Needed, 800 times a year: the straight part of a robot's forearm. It spans 265 mm, from the end face of a cast elbow piece, Ø86, to the port face of the wrist housing, Ø87.

From the elbow piece a spigot of Ø78.88 reaches 40 mm into your part. It has a 6 mm pin hole through its wall, 20 mm from the elbow's face. That joint is permanent and relies on a gap of about 0.06 mm a side. At the wrist a 6061 ring of Ø78.94, 8.2 mm deep, joins your part for good; its rim has a bevel 2 mm wide and 3 mm deep at the end face. The ring seats on the housing, so your part should stay just clear of the port.

Before the elbow piece goes on, a long driver passes through to screws on Ø60. Later, wires do. Peak bending is 204 N·m at the elbow end. People touch the outside.

I use drawn 6061-T6 tube, 86 × 4 mm. It matches the elbow piece's outside, welds to the ring, and leaves a Ø78 bore for driver and wires.

A drawn bore isn't true enough for a 0.06 mm bond gap, so both ends are bored to Ø79 on the lathe: 41 mm deep at the elbow, 1 mm more than the spigot, and 8.2 mm at the wrist. That leaves 3.5 mm of wall. Bending gives 204,000 / 18,000 = 11 MPa there; three times that at the edge of the pin hole is still only 34 MPa.

The wrist end has an inside bevel, 2 mm wide and 3 mm deep, which makes a V groove with the ring's. The weld then lies in the end face and the outside stays smooth for paint. A length of 264.7 mm keeps the tube 0.3 mm off the port. The 6 mm pin hole is reamed 20 mm from the elbow end.

The model, in build123d:

```python
"""Forearm tube."""

from collections import namedtuple
from math import cos, radians, sin, tan
from types import SimpleNamespace as Sizes
from build123d import *

FOREARM = 400
PITCH = {2: 0.4, 2.5: 0.45, 3: 0.5, 4: 0.7, 5: 0.8, 6: 1}
SLEEVE_SEAT = {2.5: 2, 3: 3}
DRILL_POINT = 140
LEAD, EDGE = 0.5, 0.3  # lead-in chamfer, broken edge
SEAL_WIDTH = 4
SKIRT = 2.5
RIM_GAP = 0.3
SHOULDER_WALL, SNAP_PLAY, SNAP_LAND = 2, 0.1, 1.5  # behind the front bearing, and beside its snap rings
GASKET_SET = 2
CORNERS = 45  # angle of the cap screws and of the bearing plate's legs to the port
RING_THICK = 1.5
READER_GAP = 0.8
READER_THICK = 3
MOUNT = 3
TUBE_GAP = 1
BUSH_SEAT = 1.5
BUSH_OVAL = 2.4
HUB = 4.5
HUB_GAP = 0.5
ARM_BOARD = Sizes(d=94, flat=36, hole=19, circle=85, screw=3, gap=3, pad=(60, 12, 17.7), wire=2.6, lead=1.6, notch=12, bend=8, sockets={
    "side": ("Power link socket", 36, 0, 0), "centre": ("Power link socket", -17.5, 0, 0), "motor": ("Power motor socket", 0, 36, 90),
    "brake": ("Two-pin socket", -14, -35.3, 270), "encoder": ("Encoder socket", 8, -35.3, 270)})
WRIST_BOARD = Sizes(d=71, flat=31, hole=13, circle=64, screw=2.5, gap=2, pad=(42, 11, 14.5), wire=1.8, lead=1.2, notch=8, bend=6.5, sockets={
    "side": ("Flat power socket", 30.5, -7, 0), "side signal": ("Flat signal socket", 30.5, 7, 0), "centre": ("Flat power socket", -7.5, -2, 0), "centre signal": ("Flat signal socket", 7.5, 2, 180),
    "motor": ("Flat motor socket", 0, 30.5, 90), "brake": ("Two-pin socket", -10, -30.3, 270), "encoder": ("Encoder socket", 5, -30.3, 270)})
Bolts = namedtuple("Bolts", "size circle count length grip")  # grip: how far a screw enters its thread
Snap = namedtuple("Snap", "thick wall depth")  # a snap ring's section, and the depth of its groove
LARGE = Sizes(
    name="Large", front_d=148, rear_d=149.5, front=95, rear=82, port=88, port_d=148, blend=10,
    ring_width=12, ring_height=5.5, cap_wall=3, cap_bolts=Bolts(3, 138, 4, 16, 5.6),
    bore=143, port_plate=16, port_hole=44, recess=116, bulkhead=9,  # inside of the housing
    gear=32, ratio=120, gear_d=142, race_d=118, race_width=25, inner_width=19, roller=6, spline_d=110, spline_width=15, cup_d=81, brim=4, brim_bore=112, oring_d=115,  # gear
    output_bolts=Bolts(5, 100, 16, 30, 8.5), link_bolts=Bolts(5, 101, 16, 20, 9), housing_bolts=Bolts(5, 132, 12, 30, 9), dowel=5, output_dowel=24, carrier_dowel=20,
    flange=10, hub=11, tube_d=25, tube_bore=21, end_d=30, drive_d=38, flats=35, rotor_bore=45,  # output flange and shafts
    bearing=("6808", 40, 52, 7), tube_bearing=("6705", 25, 32, 4), snap=Snap(1.5, 2.3, 0.6), nose_seal=37, shaft_seal=55,
    stator_d=104, stator_bore=66, stack=30, end_turns=6, watts=900, carrier_d=118, carrier_flange=8, floor=4,  # motor
    plate=8, spring=1.5, plate_bolts=Bolts(3, 110, 4, 16, 7), brake_d=90, brake_width=20, brake_nm=5, brake_bolts=Bolts(4, 80, 3, 20, 7),
    output_ring=(36, 46), motor_ring=(50, 62), window=56, board=ARM_BOARD, wire=ARM_BOARD.wire, leg_circle=110,
    rated=280, peak=450, speed=120,
    grams=dict(outer=940, inner=740, spline=390, flexspline=270, generator=400, stator=1250, rotor=420, brake=760, disc=90, bearing=33, tube_bearing=7))
MEDIUM = Sizes(
    name="Elbow", front_d=116, rear_d=117, front=76, rear=70, port=68, port_d=114, blend=8,
    ring_width=12, ring_height=5, cap_wall=3, cap_bolts=Bolts(3, 105, 4, 16, 5.6),
    bore=110.6, port_plate=15, port_hole=34, recess=92, bulkhead=7,  # inside of the housing
    gear=25, ratio=100, gear_d=110, race_d=92, race_width=20, inner_width=12.5, roller=5, spline_d=85, spline_width=12, cup_d=63.5, brim=3.5, brim_bore=85, oring_d=88,  # gear
    output_bolts=Bolts(4, 77, 16, 25, 6.5), link_bolts=Bolts(4, 77, 16, 20, 8), housing_bolts=Bolts(4, 102, 12, 25, 8), dowel=4, output_dowel=20, carrier_dowel=16,
    flange=9, hub=10, tube_d=20, tube_bore=16, end_d=25, drive_d=29, flats=27, rotor_bore=35,  # output flange and shafts
    bearing=("6806", 30, 42, 7), tube_bearing=("6704", 20, 27, 4), snap=Snap(1.5, 2.3, 0.6), nose_seal=32, shaft_seal=45,
    stator_d=80, stator_bore=50, stack=24, end_turns=5, watts=600, carrier_d=92, carrier_flange=6.5, floor=3.5,  # motor
    plate=8, spring=1.5, plate_bolts=Bolts(2.5, 85, 4, 16, 7), brake_d=70, brake_width=17, brake_nm=2.5, brake_bolts=Bolts(3, 62, 3, 16, 6),
    output_ring=(31, 41), motor_ring=(45, 57), window=44, board=ARM_BOARD, wire=WRIST_BOARD.wire, leg_circle=ARM_BOARD.circle,
    rated=140, peak=204, speed=180,
    grams=dict(outer=450, inner=330, spline=190, flexspline=135, generator=200, stator=600, rotor=190, brake=390, disc=45, bearing=26, tube_bearing=6))
SMALL = Sizes(
    name="Wrist", front_d=88, rear_d=90, front=59, rear=50, port=55, port_d=87, blend=7,
    ring_width=8.5, ring_height=3.5, cap_wall=2, cap_bolts=Bolts(2.5, 81, 4, 12, 4.7),
    bore=82.8, port_plate=11.5, port_hole=26, recess=72, bulkhead=6,  # inside of the housing
    gear=20, ratio=100, gear_d=82, race_d=70.5, race_width=15, inner_width=7.5, roller=3, spline_d=68, spline_width=8, cup_d=51, brim=3, brim_bore=66, oring_d=67,  # compact gear
    output_bolts=Bolts(3, 60, 16, 18, 4.5), link_bolts=Bolts(3, 59, 16, 16, 5.5), housing_bolts=Bolts(3, 76, 12, 18, 4), dowel=3, output_dowel=16, carrier_dowel=14,
    flange=7, hub=8, tube_d=15, tube_bore=12, end_d=20, drive_d=24, flats=22, rotor_bore=28,  # output flange and shafts
    bearing=("6705", 25, 32, 4), tube_bearing=("6702", 15, 21, 4), snap=Snap(1.2, 1.5, 0.5), nose_seal=26, shaft_seal=35,
    stator_d=60, stator_bore=38, stack=16, end_turns=4, watts=220, carrier_d=69.4, carrier_flange=5, floor=2.5,  # motor
    plate=5, spring=1, plate_bolts=Bolts(2, 64, 4, 10, 4), brake_d=51, brake_width=13, brake_nm=1, brake_bolts=Bolts(2.5, 44, 3, 12, 4.5),
    output_ring=(25, 35), motor_ring=(39, 49), window=34, board=WRIST_BOARD, wire=WRIST_BOARD.wire, leg_circle=WRIST_BOARD.circle,
    rated=52, peak=100, speed=180,
    grams=dict(outer=160, inner=90, spline=85, flexspline=55, generator=90, stator=230, rotor=62, brake=150, disc=18, bearing=7, tube_bearing=4))
for s in (LARGE, MEDIUM, SMALL):  # the levels of the stack, from the seam to the cap
    s.length = s.front + s.rear
    s.z_race = s.flange + s.spline_width
    s.z_brim = s.z_race + s.race_width
    s.z_carrier = s.z_brim + s.brim
    s.z_bulkhead = s.z_carrier + s.carrier_flange
    s.z_heads = s.z_bulkhead + s.bulkhead
    s.z_floor = s.z_carrier + s.floor
    s.z_shoulder = s.z_floor - SHOULDER_WALL
    s.z_front_bearing = s.z_shoulder - s.bearing[3]
    s.z_snap = s.z_front_bearing - s.snap.thick - SNAP_PLAY
    s.z_seal = s.z_snap - SNAP_LAND - SEAL_WIDTH
    s.z_stack = s.z_floor + 1 + s.end_turns
    s.z_windings = s.z_stack + s.stack + s.end_turns
    s.plate_pilot = s.bearing[3] + 2 * s.spring + 0.5 - s.plate
    s.z_plate = s.z_windings + 1 + s.plate_pilot
    s.z_rear_bearing = s.z_plate - s.plate_pilot
    s.z_brake = s.z_plate + s.plate
    s.z_tail = s.z_brake + s.brake_width
    s.z_hub = s.z_tail + HUB_GAP
    s.z_output_hub = s.z_hub + HUB + HUB_GAP
    s.z_rings = s.z_output_hub + HUB
    s.z_reader = s.z_rings + RING_THICK + READER_GAP
    s.z_mount = s.z_reader + READER_THICK
    s.z_tube_end = s.z_mount + MOUNT - BUSH_SEAT - TUBE_GAP
    s.z_tube_bearing = s.z_tube_end - s.tube_bearing[3]
    s.z_board = s.z_mount + MOUNT + s.board.gap
    s.z_rebate = s.length - s.cap_wall - GASKET_SET
    s.z_sleeve = s.z_rebate - SLEEVE_SEAT[s.cap_bolts.size]
    s.mount_flat = max(s.board.flat, round(s.leg_circle / 2 * cos(radians(CORNERS))) + 5)
    s.reader_bore, s.reader_circle, s.reader_d = s.tube_bearing[2] + 3, s.motor_ring[1] + 2, s.motor_ring[1] + 8
    s.leg_bore = max(s.brake_d + 2, s.reader_d + 1)
    s.lead_radius = s.brake_d / 2 + s.board.lead / 2 + 0.6
    s.seam_bore = s.front_d - 2 * SKIRT
    s.rim_d = s.seam_bore - 2 * RIM_GAP
    s.bush_width = s.tube_bore - BUSH_OVAL
    s.body_d = s.carrier_d - 0.4
    s.register_d = s.cup_d + 4
    s.z_cartridge_heads = s.z_bulkhead - s.plate_bolts.size - EDGE
    s.cartridge_bolts = s.plate_bolts._replace(circle=s.housing_bolts.circle, count=3, grip=s.z_brim - s.z_cartridge_heads + s.plate_bolts.length)
FOREARM_D = 86
FOREARM_WALL = 4
TUBE_SEAT, WELD_BEVEL, WELD_LAND = 1, 2, 1  # a tube's ends are bored this much over its inside; each flank of the weld's groove, and the wall less its depth
FOREARM_END = Sizes(tube=FOREARM_D, wall=FOREARM_WALL, thick=8.5, bolts=SMALL.output_bolts._replace(length=16, grip=5.5), recess=SMALL.recess, hole=36, dowel=3, dowel_length=10)
ELBOW_REACH = 80
SPIGOT_LENGTH = 40
SPIGOT_BORE = 69
FOREARM_SPAN = FOREARM - ELBOW_REACH - SMALL.port
SPIGOT_PIN = 6


def radial(angle, radius, z):
    """A face that looks outward from the z axis."""
    out = Vector(cos(radians(angle)), sin(radians(angle)))
    return Plane(out * radius + Vector(0, 0, z), (0, 0, 1), out)


def contour(corners):
    """A turned outline as (radius, z, centre of the arc that ends there).

    A corner is (diameter, z); a third figure chamfers it, or rounds it if negative.
    """
    points, out = [Vector(c[0] / 2, c[1]) for c in corners], []
    for k, corner in enumerate(corners):
        here = points[k]
        if len(corner) == 2:
            out.append((here.X, here.Y, None))
            continue
        back, on = (points[k - 1] - here).normalized(), (points[(k + 1) % len(points)] - here).normalized()
        half = radians(back.get_angle(on)) / 2
        leg = corner[2] if corner[2] > 0 else -corner[2] / tan(half)
        centre = here + (back + on).normalized() * (leg / cos(half))
        a, b = here + back * leg, here + on * leg
        out += [(a.X, a.Y, None), (b.X, b.Y, (centre.X, centre.Y) if corner[2] < 0 else None)]
    return out


def section(corners):
    """The half section of a round piece, as a sketch on the XZ plane."""
    path = contour(corners)
    with BuildSketch(Plane.XZ) as sketch:
        with BuildLine():
            for before, (r, z, centre) in zip(path[-1:] + path, path):
                a, b = Vector(before[:2]), Vector(r, z)
                if centre:
                    c = Vector(centre)
                    ThreePointArc(a, c + (a + b - c * 2).normalized() * (a - c).length, b)
                else:
                    Line(a, b)
        make_face()
    return sketch.sketch


Holes = namedtuple("Holes", "kind d depth face spots through pitch sink", defaults=(False, None, None))


def pilot_hole(holes):
    """Diameter and depth of the drill, which goes ahead of a tap or reamer."""
    if holes.kind in ("drill", "flat"):
        return holes.d, holes.depth
    if holes.kind == "ream":
        return holes.d - 0.2, holes.depth + 0.6
    pitch = holes.pitch or PITCH[holes.d]
    return holes.d - pitch, holes.depth + 1.6 * pitch


def cut_holes(*groups):
    """Cuts groups of holes into the part that is being built; blind ones end in the drill's point."""
    for holes in groups:
        shape = [(0, 0), (holes.d, 0), (holes.d, -holes.depth), (0, -holes.depth)]
        if holes.kind != "flat" and not holes.through:
            d, depth = pilot_hole(holes)
            shape[3:] = [(d, -holes.depth), (d, -depth)] * (d < holes.d) + [(0, -depth - d / 2 / tan(radians(DRILL_POINT / 2)))]
        if holes.sink:
            shape[1:2] = [(holes.sink, 0), (holes.d, (holes.d - holes.sink) / 2)]
        tool = Solid.revolve(Face(Wire.make_polygon([(d / 2, 0, z) for d, z in shape])), 360, Axis.Z)
        add([holes.face * Pos(x, y) * tool for x, y in holes.spots], mode=Mode.SUBTRACT)


def tube_outline(d, wall, length, root_seat, end_seat):
    """A drawn tube with both ends bored to a shoulder, and the far one bevelled for the weld."""
    bore, seat = d - 2 * wall, d - 2 * wall + TUBE_SEAT
    return [(seat, 0, LEAD), (d, 0, EDGE), (d, length, EDGE), (seat + 2 * WELD_BEVEL, length), (seat, length - wall + WELD_LAND), (seat, length - end_seat),
            (bore, length - end_seat), (bore, root_seat), (seat, root_seat)]


def forearm_tube_outline():
    return tube_outline(FOREARM_D, FOREARM_WALL, FOREARM_SPAN - EDGE, SPIGOT_LENGTH + 1, FOREARM_END.thick - EDGE)


def spigot_pin_hole(d, place=Pos()):
    """Reamed through tube and spigot; the pin clocks the forearm and holds it beside the bond."""
    return Holes("ream", SPIGOT_PIN, (d - SPIGOT_BORE) / 2 + 1, Plane(place * radial(0, d / 2, SPIGOT_LENGTH / 2).location), [(0, 0)], True)


with BuildPart() as part:
    revolve(section(forearm_tube_outline()), Axis.Z)
    cut_holes(spigot_pin_hole(FOREARM_D))

result = part.part
```
